A training drone carries a 30 g ball camera ahead of its nose. The pilot sets its tilt by hand, 15 degrees up to 45 down; it must stay there in flight and stop at both ends.

Datum: underside of the drone's 3 mm plate, midway between two M3 holes 18 mm apart across it. Screws come from above. The plate is 28 mm wide here and ends 7 mm ahead. The tilt axis is 37 mm ahead and 1 mm below.

The camera's ball is 40 mm. Its side faces are 42 mm apart, each with an M3 thread on the axis and another 10 mm behind it. A rubber washer, 9 mm across and 1.5 thick, is stuck round each thread. Two leads, of two and three 0.9 mm wires, leave the back and must stay clear of propellers that sweep 29 mm above the datum, to within 22 mm of the centreline. A hard landing puts about 8.5 N on the camera. 400 a year.

The tilt needs friction and two stops, and the wires need holding. All of that fits in one piece if it is printed, so it is laser-sintered PA12.

A 5 mm base lies under the plate, with brass inserts for the two screws. From it two cheeks, 2.5 mm thick, reach forward on either side of the camera. They stand 44.6 mm apart, while camera and washers measure 45, so each washer is squeezed by 0.2 mm and gives the friction. Ramps about 1 mm deep at the front lead the washers in.

The axis screw has a round hole. The second runs in an arc slot of 10 mm radius, whose ends stop the tilt at 15 degrees up and 45 down.

Open clips with 3.8 mm of room, two in the base's rear edge and one under each cheek, take the wires; the one under the right cheek is spare. Their 0.8 mm mouths let a wire be pressed in but not fall out.

CAD program (build123d, mm):

```python
"""Camera bracket. The brief's datum lies at (0, -92, 50); ahead is -y, up is +z."""

import math
from build123d import *

PLATE_Z, PLATE_T = 50, 3  # height of the plate's underside above the floor, and the plate's thickness
DECK = PLATE_Z + PLATE_T
M3_CLEAR = 3.4
NOSE_POST = (0, -92)
CAMERA_Y, CAMERA_Z = -129, DECK - 4
CAMERA_W = 42
LOCK_R = 10
TILT_UP = 15
TILT_DOWN = 45
FRICTION_D, FRICTION_T, FRICTION_SQUEEZE, CHEEK_T, CHEEK_R, CHEEK_LEAD_IN = 9, 1.5, 0.2, 2.5, 8, 1.2
CHEEK_X = CAMERA_W / 2 + FRICTION_T - FRICTION_SQUEEZE
BRACKET_T, BRACKET_BACK, BRACKET_FRONT, GUSSET = 5, -85, -101, 7
BRACKET_Z = PLATE_Z - BRACKET_T
BRACKET_SCREWS = [(-9, NOSE_POST[1]), (9, NOSE_POST[1])]
CLIP_D, CLIP_MOUTH, CLIP_WALL = 3.8, 0.8, 1.5  # the camera's wires are pressed into clips, which keep them from the blades
CLIP_X, CLIP_Y = 18, BRACKET_BACK - CLIP_D / 2 - CLIP_WALL
EAR_Y, EAR_Z = CAMERA_Y + 14, CAMERA_Z - CHEEK_R - CLIP_D / 2 - 0.5


def level(z):
    return Plane.XY.offset(z)


def outline(points, plane=Plane.XY):
    """A face from corners (u, v) or (u, v, radius)."""
    with BuildSketch() as sketch:
        with BuildLine():
            Polyline(*[p[:2] for p in points], close=True)
        make_face()
        for u, v, radius in (p for p in points if len(p) == 3):
            fillet(sketch.vertices().sort_by_distance((u, v, 0))[0], radius)
    face = sketch.face()
    return plane * (face if face.normal_at().Z > 0 else -face)


def discs(centres, d, z=0):
    with BuildSketch() as sketch:
        with Locations(*centres):
            Circle(d / 2)
    return level(z) * sketch.sketch


def wire_clip(turn):
    """The room for a lead, with a slit that opens toward turn."""
    with BuildSketch() as clip:
        Circle(CLIP_D / 2)
        Rectangle(CLIP_D, CLIP_MOUTH, rotation=turn, align=(Align.MIN, Align.CENTER))
    return clip.sketch


outer, root, tip, low = CHEEK_X + CHEEK_T, BRACKET_FRONT + 6, CAMERA_Y - CHEEK_R, CAMERA_Z - CHEEK_R
upward, downward = wire_clip(90), wire_clip(-90)
with BuildPart() as bracket:
    with BuildSketch(level(BRACKET_Z)):
        half = [(CHEEK_X, BRACKET_BACK, 2), (outer, root), (outer, BRACKET_FRONT - GUSSET), (CHEEK_X, BRACKET_FRONT - GUSSET), (CHEEK_X - GUSSET, BRACKET_FRONT)]
        add(outline(half + [(-x, *rest) for x, *rest in reversed(half)]))
        with Locations((-CLIP_X, CLIP_Y), (CLIP_X, CLIP_Y)):
            add(upward, mode=Mode.SUBTRACT)
    extrude(amount=BRACKET_T)
    with BuildSketch(Plane.YZ.offset(CHEEK_X), Plane.YZ.offset(-outer)):
        add(outline([(root, BRACKET_Z), (root, PLATE_Z + 3), (CAMERA_Y + LOCK_R, CAMERA_Z + 14, CHEEK_R), (CAMERA_Y - 2, CAMERA_Z + CHEEK_R - 0.5),
                     (CAMERA_Y, low), (EAR_Y, low), (BRACKET_FRONT - GUSSET, BRACKET_Z)]))
        with Locations((CAMERA_Y, CAMERA_Z)):
            Circle(CHEEK_R)
            Circle(M3_CLEAR / 2, mode=Mode.SUBTRACT)
        with Locations((EAR_Y, EAR_Z)):
            Circle(CLIP_D / 2 + CLIP_WALL)
            add(downward, mode=Mode.SUBTRACT)
        # The second screw meets the ends of this slot at the ends of the tilt
        spare = math.degrees((M3_CLEAR - 3) / 2 / LOCK_R)
        SlotArc(Edge.make_circle(LOCK_R, Plane((CAMERA_Y, CAMERA_Z, 0)), spare - TILT_UP, TILT_DOWN - spare), M3_CLEAR, mode=Mode.SUBTRACT)
    extrude(amount=CHEEK_T)
    # Ramps lead the camera's rubber washers in between the cheeks
    with BuildSketch(level(CAMERA_Z)):
        ramp = [(CHEEK_X, CAMERA_Y - FRICTION_D / 2), (CHEEK_X + CHEEK_LEAD_IN, tip - 0.5)]
        add(outline(ramp + [(-x, y) for x, y in reversed(ramp)]))
    extrude(amount=CHEEK_R, both=True, mode=Mode.SUBTRACT)
    extrude(discs(BRACKET_SCREWS, 4, BRACKET_Z), BRACKET_T, mode=Mode.SUBTRACT)

result = bracket.part
```
